Design the link between the shoulder and elbow joints of a robot arm; 120 a year. The two joint axes are parallel and 260 mm apart. Heights count along them from the arm's reference plane. The shoulder joint's output disc faces up at 35 mm, with a pilot of 30 mm, eight M4 screws on a 77 mm circle and a 3 mm dowel. The elbow's faces up at 30 mm, with the same pilot, eight M3 on 62 mm and a dowel. On both discs, seen from above and counted anticlockwise from the direction shoulder to elbow, the first screw stands at 22.5°, the others follow every 45°, and the dowel stands on the screws' circle at 135°. Under them the reducer rings, 110 and 90 mm across, must be covered down to −7 mm without touching. The peak moment is 157 N m. A 5 mm cable passes from one hollow joint to the other. Both screw circles must be reachable from above and then closed by snap-in caps, for bores of 92 and 78 mm.

Two round housings joined by a hollow limb make a good casting. A356 is sand cast round one core, parted on the middle plane, and at this number only a pattern and a core box are needed.

Each end has a 6 mm web that sits on the output disc. Below it a machined skirt, bored to 112 or 92 mm, clears the reducer ring by 1 mm and leaves a wall of about 3 mm. Above it the cap's bore gives access to the screws, with a groove for the cap's barbs. The pilot bores have a lead-in, because the link is lowered on blind.

The limb is an oval tube with 4 mm walls. Near the shoulder it is 74 × 53 mm, and 157 N m gives about 17 MPa there, so casting thickness governs and not strength. The core leaves the cable's way through the limb, with a 13 mm gate into each cap's room. Fillets of 8 mm blend limb and housings.

The model, in FreeCAD:

```python
"""Upper arm."""

import math
import FreeCAD as App
import Part
from FreeCAD import Vector

UPPER_ARM = 260
CAST_WALL, BLEND = 4, 8
UPPER_ROOT = [(-7, 59), (20, 59.5), (38, 58.5), (56, 52)]
UPPER_TIP = [(-7, 49), (14, 49.5), (32, 49), (48, 45)]
UPPER_LIMB = [(25, 36, -1, 49), (60, 37, -2, 51), (100, 39, -5, 59), (140, 39, -5, 59), (175, 37, -4, 52), (205, 34, -2, 43), (240, 32, -1, 40)]
CLEAR = {3: 3.4, 4: 4.5, 5: 5.5, 6: 6.6, 8: 9, 10: 11, 12: 13}
PIN_D = 3
PIN_PLAY = 0.1
LEAD_IN = 0.5
DISC_T = 5
DISC_PILOT = 30
BOLTS = 8
BOLT_START = 22.5
OUTPUT_PIN_TURN = 135

# ring diameter, thread, output diameter, output bolt circle, output height
SIZE_25 = (110, 4, 85, 77, 33)
SIZE_20 = (90, 3, 70, 62, 28)
PITCH_Z = -3
HUB_WEB = 6
CAP_LIP = 4
GATE_D = 13
LARGE_CAP = 92
MIDDLE_CAP = 78
CAP_GROOVE, CORED_LIP = (1.2, 3), 5.5  # depth and width of the groove that is cut behind the lip; the core leaves the lip longer


def sin(degrees):
    return math.sin(math.radians(degrees))


def cos(degrees):
    return math.cos(math.radians(degrees))


def cylinder(d, x, y, low, high):
    """An upright cylinder between two heights."""
    return Part.makeCylinder(d / 2, high - low, Vector(x, y, low))


def thinned(rows, wall, signs):
    """Rows of a smooth body, moved inward by a wall that is measured square to the skin."""
    def slope(k, i):
        a, b = rows[max(k - 1, 0)], rows[min(k + 1, len(rows) - 1)]
        return (b[i] - a[i]) / (b[0] - a[0])

    return [(row[0], *(row[i] + sign * wall * math.hypot(1, slope(k, i)) for i, sign in enumerate(signs, 1))) for k, row in enumerate(rows)]


def barrel(rows, x, side):
    """A smooth body of revolution about the upright axis at x through (z, radius); its seam is on the given side."""
    points = [Vector(x + side * r, 0, z) for z, r in rows]
    curve = Part.BSplineCurve()
    curve.interpolate(points)
    rest = Part.makePolygon([points[-1], Vector(x, 0, rows[-1][0]), Vector(x, 0, rows[0][0]), points[0]])
    profile = Part.Face(Part.Wire([curve.toShape()] + rest.Edges))
    return profile.revolve(Vector(x, 0, 0), Vector(0, 0, 1), 360)


def limb(rows, wall=0):
    """A smooth body along x through oval sections (x, half width, bottom, top); its seam runs underneath."""
    turns = [360 * k / 12 for k in range(12)]
    sections = []
    for x, half, bottom, top in thinned(rows, wall, (-1, 1, -1)):
        points = [Vector(x, half * sin(t), (top + bottom - (top - bottom) * cos(t)) / 2) for t in turns]
        curve = Part.BSplineCurve()
        curve.interpolate(Points=points, PeriodicFlag=True, Parameters=[float(k) for k in range(13)])
        sections.append(Part.Wire([curve.toShape()]))
    return Part.makeLoft(sections, True, False, False, 8)


def blended(body, other, x, radius=BLEND):
    """Two bodies joined, with a fillet where they meet, between the limits along x."""
    whole = body.fuse(other).removeSplitter()
    seam = [e for e in whole.Edges if e.BoundBox.XMin > x[0] and e.BoundBox.XMax < x[1]]
    return whole.makeFillet(radius, seam)


def ring(diameter, count, start=0):
    return [(diameter / 2 * cos(start + 360 * k / count), diameter / 2 * sin(start + 360 * k / count)) for k in range(count)]


def web_bottom(j):
    return PITCH_Z + j[4] + DISC_T


def web_top(j):
    return web_bottom(j) + HUB_WEB


def hub_room(j, x, rim, cap, gate):
    """Under a cap: a relief, and the cable's gate through the web's rim."""
    relief = cylinder(cap + 4, x, 0, web_top(j) + 1.5, rim - CORED_LIP)
    gate_x = x + gate * (cap / 2 - GATE_D / 2 + 1.5)
    return [relief, cylinder(GATE_D, gate_x, 0, web_bottom(j) - 3.5, rim - CORED_LIP - 0.5)]


def hub_port(j, x, bottom):
    """Takes an output disc on a web."""
    web = web_bottom(j)
    return [
        cylinder(j[0] + 2, x, 0, bottom - 8, web),
        cylinder(DISC_PILOT, x, 0, bottom - 8, web_top(j) + 1),
        Part.makeCone(DISC_PILOT / 2 + 2 * LEAD_IN, DISC_PILOT / 2, 2 * LEAD_IN, Vector(x, 0, web - LEAD_IN)),
    ]


def cap_port(j, x, rim, cap):
    """Takes a cap; over a hub it goes down to the web, where the screws stand."""
    lip = rim - CAP_LIP
    return [
        cylinder(cap, x, 0, web_top(j), rim + 8),
        cylinder(cap + 2 * CAP_GROOVE[0], x, 0, lip - CAP_GROOVE[1], lip),
    ]


def web_holes(j, x):
    """Clearance holes for the output's screws, and a hole that slides over its dowel."""
    low, high = web_bottom(j), web_top(j)
    holes = [cylinder(CLEAR[j[1]], x + px, py, low, high) for px, py in ring(j[3], BOLTS, BOLT_START)]
    holes += [cylinder(PIN_D + PIN_PLAY, x + px, py, low, high) for px, py in ring(j[3], 1, OUTPUT_PIN_TURN)]
    return holes


HUBS = [(SIZE_25, 0, UPPER_ROOT, LARGE_CAP, 1), (SIZE_20, UPPER_ARM, UPPER_TIP, MIDDLE_CAP, -1)]

skin = blended(limb(UPPER_LIMB), barrel(UPPER_ROOT, 0, -1), (30, 80))
skin = blended(skin, barrel(UPPER_TIP, UPPER_ARM, 1), (190, 240))

room_start = SIZE_25[2] / 2 + 2
room_end = UPPER_ARM - SIZE_20[2] / 2 - 2
room = limb(UPPER_LIMB, CAST_WALL).common(Part.makeBox(room_end - room_start, 1000, 1000, Vector(room_start, -500, -500)))
for j, x, rows, cap, gate in HUBS:
    for part in hub_room(j, x, rows[-1][0], cap, gate):
        room = room.fuse(part)
room = room.removeSplitter()

casting = skin.cut(room)
for j, x, rows, cap, gate in HUBS:
    for tool in hub_port(j, x, rows[0][0]) + cap_port(j, x, rows[-1][0], cap) + web_holes(j, x):
        casting = casting.cut(tool)

result = casting.removeSplitter()
Part.show(result)
```
